We need the sealing tip for a 5 mL glass syringe in a laboratory pump.

The barrel's bore is 10.3 mm. Measure along the axis from the plunger's end shoulder, forwards positive. The plunger is 8 mm in diameter and carries an O-ring of 1.5 mm cord, centred at -2.2, in a groove with a 5.8 mm floor. Ahead of the shoulder there is a 2.2 mm neck up to 1.2 and then an M3 stud up to 7.4. At the end of its stroke, the nose in front stands at 11.5.

The tip draws and delivers water and ethanol at up to 6 bar, over a 60 mm stroke. It must wipe the glass clean and stay tight as it wears. It should be replaceable on the plunger. Quantity: 300 a year, plus spares.

It has to slide on dry or wet glass and resist solvent, so I turn it from PTFE. PTFE creeps, though, and a plain plug would soon leak; the O-ring has to keep it pressed out.

At the rear is a skirt 4 mm deep with an 8.2 mm bore, about 1.1 mm thick. The O-ring fills the 1.2 mm gap between its groove and the skirt, so its 1.5 mm cord is squeezed 20% and pushes the skirt onto the glass.

In front, a 1 mm wide lip wipes the bore. Lip and skirt are both 10.38 mm, 0.08 mm over the bore. Between them the waist drops to 10.0 mm, which keeps friction down.

The shoulder pushes on the floor of the skirt's bore for delivery, and the M3 thread pulls for filling. The hole stops 2 mm short of the front, so liquid never reaches the thread. The tip ends 11 mm ahead of the shoulder, 0.5 mm from the nose.

CAD program (FreeCAD, mm):

```python
"""Plunger tip. A wiping lip in front, and a skirt that an O-ring keeps pressed on the glass.

z runs forwards from the skirt's rear end; the plunger's shoulder stands at z = 4.
"""

import FreeCAD as App
import Part
from FreeCAD import Vector
from math import radians, tan

CORE = {3: 2.5}
TIGHT = 0.08
FUNNEL_ANGLE = 60
BARREL_BORE = 10.3
SKIRT_MOUTH = 9
TIP_L = 15
SKIRT_BORE = 8.2
SKIRT_L = 4


def turned(*profile):
    """A profile of (diameter, z) corners revolved about z."""
    points = [Vector(d / 2, 0, z) for d, z in profile]
    face = Part.Face(Part.makePolygon(points + points[:1]))
    return face.revolve(Vector(0, 0, 0), Vector(0, 0, 1), 360)


def lead_in(mouth, bore, z, inward=-1):
    """The corners of a countersunk mouth."""
    return [(mouth, z), (bore, z + inward * (mouth - bore) / 2 / tan(radians(FUNNEL_ANGLE / 2)))]


d, waist = BARREL_BORE + TIGHT, BARREL_BORE - 0.3
part = turned((0, TIP_L), (d - 0.8, TIP_L), (d, TIP_L - 1), (d, TIP_L - 2), (waist, TIP_L - 3), (waist, 4), (d, 3), (d, 0),
              *lead_in(SKIRT_MOUTH, SKIRT_BORE, 0, 1), (SKIRT_BORE, SKIRT_L), (0, SKIRT_L))
part = part.cut(Part.makeCylinder(3 / 2, 12.2))
part = part.cut(Part.makeCylinder(CORE[3] / 2, 13))

result = part
Part.show(result)
```
